- Closes one cheek of a robot's wrist fork and holds the outer race of the tilt axle's bearing.
- Datum: the fork's cover face; depths inward are positive.
- Fork, in aluminium: 140 mm bore, face 198 mm across, eight M6 threads on a 156 mm circle.
- Bearing race: 47 mm across, 15 mm wide, its outer end 20 mm outside the datum. Behind it lies a shim, 0.5 mm as drawn, which is picked at assembly.
- Tightening the cover must push the race in by 0.15 mm, which springs the fork and preloads the bearings.
- Inside turn a gear 136 mm across, up to 10 mm below the datum, and screw heads within 89 mm, up to 2 mm outside it.
- About 5 kN radially on the bearing.
- Oil inside, hosing outside; 1,000 a year.

Everything on this cover lies round one axis except its screw holes, so it is turned from 6061-T6 and drilled. Aluminium also expands with the fork it sits in.

An 8 mm spigot of 139.88 mm centres it in the fork and carries an O-ring in a groove of its own. The spigot ends 2 mm short of the turning gear, and a 126 mm hollow clears the screw heads.

The bearing seat is bored 46.97 mm, a press for the race. Its depth alone can't set the preload, as the bearing's width may vary by 0.2 mm. So the shim is picked to make the seat 0.15 mm too shallow for race and shim, as drawn: the flange first stands 0.15 mm off the fork, and the eight screws close that gap. Behind the race 4.6 mm of metal takes the thrust.

The flange is 192 mm across, with 16 mm of metal under the screw heads. The heads are sunk 7 mm, which puts them just below the outer face.

The model, in build123d:

```python
"""Side cover, along z from the spigot's inner end outward; the fork's cover face is at z = 8 once the screws are tight.

COVER_SEAM, TRUNNION_BEARING_AT and the seat in SIDE_COVER_SCREWS are places along the fork's own y, which runs inward here.
"""

import math
from typing import NamedTuple
from build123d import *

CUT = Mode.SUBTRACT
PITCH = {3: 0.5, 4: 0.7, 5: 0.8, 6: 1, 8: 1.25, 10: 1.5, 12: 1.75, 16: 2}
CLEARANCE = {3: 3.4, 4: 4.5, 5: 5.5, 6: 6.6, 8: 9, 10: 11, 12: 13.5, 16: 18.5}
HEAD = {3: 5.5, 4: 7, 5: 8.5, 6: 10, 8: 13, 10: 16, 12: 18, 16: 24}  # ISO 4762
SPIGOT = -0.12
CUPPED = -0.03
LEAD = 0.5  # lead-in chamfer


class Wrap(list):
    """An outline drawn tight round circles (u, v, radius), anticlockwise."""


def box(u0, u1, v0, v1, r=0):
    return [(u0, v0, r), (u1, v0, r), (u1, v1, r), (u0, v1, r)]


def oblong(w, h, r=0, at=(0, 0)):
    return box(at[0] - w / 2, at[0] + w / 2, at[1] - h / 2, at[1] + h / 2, r)


def polar(r, angle, at=(0, 0)):
    return at[0] + r * math.cos(math.radians(angle)), at[1] + r * math.sin(math.radians(angle))


def circle_of(d, count, start=0, at=(0, 0), without=()):
    return [polar(d / 2, start + 360 * k / count, at) for k in range(count) if k not in without]


def sign(way):
    return -1 if way[0] == "-" else 1


def point(axis, h, u=0, v=0):
    return Vector({"X": (h, u, v), "Y": (u, h, v), "Z": (u, v, h)}[axis[-1]])


def toward(way):
    return point(way, sign(way))


def lie(way, h, at=(0, 0), spin=0):
    """The place of a piece whose own z points that way."""
    return Location(Plane(point(way, h, *at), point(way, 0, 1, 0), toward(way))) * Rot(0, 0, spin)


class Facing(NamedTuple):
    """An open face. In this and the next three, the tool comes from way and cuts from top down to floor."""
    way: str
    outline: list
    top: float
    floor: float


class Pocket(NamedTuple):
    way: str
    outline: list
    top: float
    floor: float
    cutter: float = 20


class Bore(NamedTuple):
    way: str
    at: tuple
    d: float
    top: float
    floor: float
    cored: float = 0  # the diameter that is open before
    lead: float = 0


class Holes(NamedTuple):
    way: str
    points: list
    d: float
    top: float
    floor: float
    kind: str = "drill"  # or flat, ream, tap
    fine: float = 0

    @property
    def pitch(self):
        return self.fine or PITCH[self.d]

    @property
    def drill(self):
        """The drill's diameter, and the depth to which it cuts full size."""
        depth = abs(self.top - self.floor)
        if self.kind == "tap":
            return self.d - self.pitch, depth + 2 * self.pitch
        return (self.d - 0.2, depth + 0.5) if self.kind == "ream" else (self.d, depth)


class Groove(NamedTuple):
    """For an O-ring of 2.4 mm cord, along the outline: squeezed by 23%, it fills 81%."""
    way: str
    outline: list
    top: float
    cutter: float = 3

    @property
    def floor(self):
        return self.top - sign(self.way) * 1.85


class ORing(NamedTuple):
    """Squeezed by 20% in a groove that it fills to 76%."""
    bore: float
    cord: float

    @property
    def deep(self):
        return 0.8 * self.cord

    @property
    def wide(self):
        return 1.3 * self.cord

    def in_face(self):
        """The groove's section in a face at z = 0."""
        return oblong(self.wide, self.deep, 0, ((self.bore + self.cord) / 2, self.deep / 2))

    def in_spigot(self, z):
        return box(self.bore / 2 + 0.1, self.bore / 2 + self.cord, z - self.wide / 2, z + self.wide / 2)


class Screws(NamedTuple):
    """Socket screws whose heads point that way and bear at seat; they clamp grip."""
    d: int
    length: int
    way: str
    seat: float
    grip: float
    points: list

    def under(self, depth):
        return self.seat - sign(self.way) * depth

    def clear(self):
        return Holes(self.way, self.points, CLEARANCE[self.d], self.seat, self.under(self.grip + 1))

    def tapped(self, pitches=2):
        return Holes(self.way, self.points, self.d, self.under(self.grip), self.under(self.length + pitches * PITCH[self.d]), "tap")

    def sunk(self, depth, d=0):
        return Holes(self.way, self.points, d or HEAD[self.d] + 2, self.under(-depth), self.seat, "flat")

    def own(self, way, seat, points=None):
        """The same screws, in the frame of a round piece that they hold."""
        return self._replace(way=way, seat=seat, points=points or self.points)

    def places(self, sink=0):
        return [lie(self.way, self.under(sink), p) for p in self.points]


class Teeth(NamedTuple):
    module: float
    count: int
    start: float
    end: float
    shift: float = 0
    backlash: float = 0.02  # off each ground tooth

    @property
    def tip(self):
        return self.module * (self.count + 2 + 2 * self.shift)


class Key(NamedTuple):
    """A DIN 6885 key in a shaft of that diameter."""
    shaft: float
    width: float
    height: float
    length: float
    sunk: float

    @property
    def floor(self):
        return self.shaft / 2 - self.sunk

    @property
    def roof(self):
        return self.floor + self.height + 0.3

    def slot(self, z):
        return Pocket("+X", oblong(self.width, self.length, self.width / 2, (0, z)), self.shaft / 2 + 0.5, self.floor, {5: 4, 6: 5, 8: 6, 12: 10}[self.width])


class Round(NamedTuple):
    """A turned piece along z from 0: steps (diameter, up to z) or cones (diameter, diameter, up to z)."""
    outside: list
    inside: list = ()
    teeth: Teeth = None
    keyway: Key = None
    cuts: list = ()


WRIST_BEARING = (25, 47, 15)
SIDE_RING = ORing(136, 2)
SIDE_RING_AT = 2.5
COVER_SEAM = -80
FORK_SPREAD = 0.15
SHIM = (37, 47, 0.5)
SIDE_COVER_SCREWS = Screws(6, 30, "-Y", -96 - FORK_SPREAD, 16 + FORK_SPREAD, circle_of(156, 8))
TRUNNION_BEARING_AT = -100
SIDE_SPIGOT = 8
SIDE_SEAT = COVER_SEAM + SIDE_SPIGOT - TRUNNION_BEARING_AT + SHIM[2] - FORK_SPREAD  # too shallow for bearing and shim by the spread
SIDE_COVER = Round([(140 + SPIGOT, SIDE_RING_AT), (140 - 2 * SIDE_RING.deep, SIDE_RING_AT + SIDE_RING.wide), (140 + SPIGOT, SIDE_SPIGOT), (192, 16), (192, 176, 31), (124, 33), (44, 34)],
                   cuts=[Bore("-Z", (0, 0), 126, 0, 13), Bore("-Z", (0, 0), WRIST_BEARING[1] + CUPPED, 13, SIDE_SEAT, lead=LEAD), Holes("-Z", [(0, 0)], 38, SIDE_SEAT, 29.5, "flat"),
                         SIDE_COVER_SCREWS.own("+Z", 24).sunk(8), SIDE_COVER_SCREWS.own("+Z", 24).clear(), Holes("+Z", [(0, 0)], 6, 34, 33, "flat")])


def corner_circles(outline, inset):
    """The circle in each corner of an outline that is set in by inset; hollow corners have a negative radius."""
    if isinstance(outline, Wrap):
        return [(Vector(u, v), max(r - inset, 0.5)) for u, v, r in outline]
    if sum(a[0] * b[1] - a[1] * b[0] for a, b in zip(outline, outline[1:] + outline[:1])) < 0:
        outline = outline[::-1]
    circles = []
    for before, here, after in zip(outline[-1:] + outline[:-1], outline, outline[1:] + outline[:1]):
        at = Vector(*here[:2])
        a, b = (at - Vector(*before[:2])).normalized(), (Vector(*after[:2]) - at).normalized()
        side = math.copysign(1, a.cross(b).Z)
        r = side * max(here[2] - side * inset, min(here[2], 2)) if here[2:] and here[2] else 0
        circles.append((at + Vector(-a.Y - b.Y, a.X + b.X) * ((inset + r) / (1 + a.dot(b))), r))
    return circles


def drawn(outline, place, inset=0):
    """A face of lines and tangent arcs; place(u, v) lays it in space."""
    circles, edges = corner_circles(outline, inset), []
    pairs = list(zip(circles, circles[1:] + circles[:1]))
    normals = [math.atan2((d - c).Y, (d - c).X) - math.acos(max(-1, min(1, (r - s) / (d - c).length))) if (d - c).length > 1e-6 else None for (c, r), (d, s) in pairs]
    runs = [(pair, n) for pair, n in zip(pairs, normals) if n is not None]

    def rim(centre, r, angle):
        return place(centre.X + r * math.cos(angle), centre.Y + r * math.sin(angle))

    for (_, before), ((here, there), after) in zip(runs[-1:] + runs[:-1], runs):
        if here[1]:
            sweep = (after - before) % math.copysign(math.tau, here[1])
            edges.append(Edge.make_three_point_arc(*(rim(*here, before + sweep * k / 2) for k in range(3))))
        if (rim(*here, after) - rim(*there, after)).length > 1e-5:
            edges.append(Edge.make_line(rim(*here, after), rim(*there, after)))
    return Face(Wire(edges))


def sketch(axis, h, outline, inset=0):
    if len(outline) == 1:
        u, v, r = outline[0]
        return Face(Wire.make_circle(r - inset, Plane(point(axis, h, u, v), point(axis, 0, 1, 0), point(axis, 1))))
    return drawn(outline, lambda u, v: point(axis, h, u, v), inset)


def pad(axis, outline, start, end, mode=Mode.ADD):
    extrude(sketch(axis, start, outline), abs(end - start), point(axis, math.copysign(1, end - start)), mode=mode)


def turn(profile, axis="Z", at=(0, 0), mode=Mode.ADD):
    """Revolves a profile of (radius, height)."""
    revolve(drawn(profile, lambda r, h: point(axis, h, at[0] + r, at[1])), Axis(point(axis, 0, *at), point(axis, 1)), mode=mode)


def contour(steps, outward=1, sharp=None):
    """(radius, z) along turned steps, with a lead-in on each edge that stands out."""
    line, start = [], 0
    for k, (*ds, end) in enumerate(steps):
        lead = 0 if len(ds) > 1 or ds[0] == sharp else LEAD
        first = lead if k == 0 or outward * (ds[0] - steps[k - 1][-2]) >= 2 * LEAD else 0
        last = lead if k == len(steps) - 1 or outward * (ds[0] - steps[k + 1][0]) >= 2 * LEAD else 0
        line += [(ds[0] / 2 - outward * first, start), (ds[0] / 2, start + first), (ds[-1] / 2, end - last), (ds[-1] / 2 - outward * last, end)]
        start = end
    return list(dict.fromkeys(line))


def section_of(size):
    inside = contour(size.inside, -1) if size.inside else [(0, 0), (0, size.outside[-1][-1])]
    return contour(size.outside, sharp=size.teeth and size.teeth.tip) + inside[::-1]


def flank(module, count, shift, backlash):
    """(radius, half angle of the tooth) from the root to just over the tip of a 20 degree involute."""
    pitch, pressure = module * count / 2, math.radians(20)
    base, root, tip = pitch * math.cos(pressure), pitch - module * (1.25 - shift), pitch + module * (1.04 + shift)

    def involute(r):
        return math.tan(a := math.acos(min(base / r, 1))) - a

    half = (module * (math.pi / 2 + 2 * shift * math.tan(pressure)) - backlash) / (2 * pitch) + involute(pitch)
    low = max(base, root)
    shares = (0.1, 0.3, 0.6) if count < 20 else (0.4,)
    return [(r, math.degrees(half - involute(r))) for r in dict.fromkeys((root, low, *(low + k * (tip - low) for k in shares), tip))]


def flank_edges(points):
    """Arcs for the involute, and a line where the flank runs on below the base circle."""
    lines = [Edge.make_line(*points[:2])] * (len(points) % 2 == 0)
    return lines + [Edge.make_three_point_arc(*points[k:k + 3]) for k in range(len(lines), len(points) - 1, 2)]


def tooth_gaps(teeth):
    side, step, edges = flank(teeth.module, teeth.count, teeth.shift, teeth.backlash), 360 / teeth.count, []
    for k in range(teeth.count):
        left, right, following = ([(*polar(r, k * step + turned + s * a), teeth.start) for r, a in side] for s, turned in ((-1, 0), (1, 0), (-1, step)))
        edges += [*flank_edges(left), Edge.make_line(left[-1], right[-1]), *flank_edges(right), Edge.make_line(right[0], following[0])]
    return Face(Wire.make_circle(teeth.tip / 2 + 2, Plane.XY.offset(teeth.start)), [Wire(edges)])


def removed(cut):
    """The solids that one machining feature takes away."""
    depth = abs(cut.top - cut.floor)
    if isinstance(cut, (Facing, Pocket)):
        return [Solid.extrude(sketch(cut.way, cut.floor, cut.outline), toward(cut.way) * (depth + 0.5))]
    if isinstance(cut, Groove):
        outer, inner = (sketch(cut.way, cut.floor, cut.outline, s * cut.cutter / 2).outer_wire() for s in (-1, 1))
        return [Solid.extrude(Face(outer, [inner]), toward(cut.way) * (depth + 0.5))]
    r = cut.d / 2
    if isinstance(cut, Bore):
        wall = [(r + cut.lead + 0.2, 0.2), (r, -cut.lead), (r, -depth), (0, -depth)] if cut.lead else [(r, 0.5), (r, -depth), (0, -depth)]
    else:
        core, deep = cut.drill[0] / 2, cut.drill[1]
        tip = 0 if cut.kind == "flat" else core * math.tan(math.radians(20))
        wall = list(dict.fromkeys([(r, 1), (r, -depth), (core, -depth), (core, -deep), (0, -deep - tip)]))
    tool = Solid.revolve(drawn([(0, wall[0][1]), *wall], lambda u, v: Vector(u, 0, v)), 360, Axis.Z)
    return [tool.moved(lie(cut.way, cut.top, p)) for p in ([cut.at] if isinstance(cut, Bore) else cut.points)]


def machine(*cuts):
    add([solid for cut in cuts for solid in removed(cut)], mode=CUT)


size = SIDE_COVER

with BuildPart() as piece:
    turn(section_of(size))
    if size.keyway:
        pad("Z", box(0, size.keyway.roof, -size.keyway.width / 2, size.keyway.width / 2), 0, size.outside[-1][-1], CUT)
    if size.cuts:
        machine(*size.cuts)
    if size.teeth:
        extrude(tooth_gaps(size.teeth), size.teeth.end - size.teeth.start, (0, 0, 1), mode=CUT)

result = piece.part
```
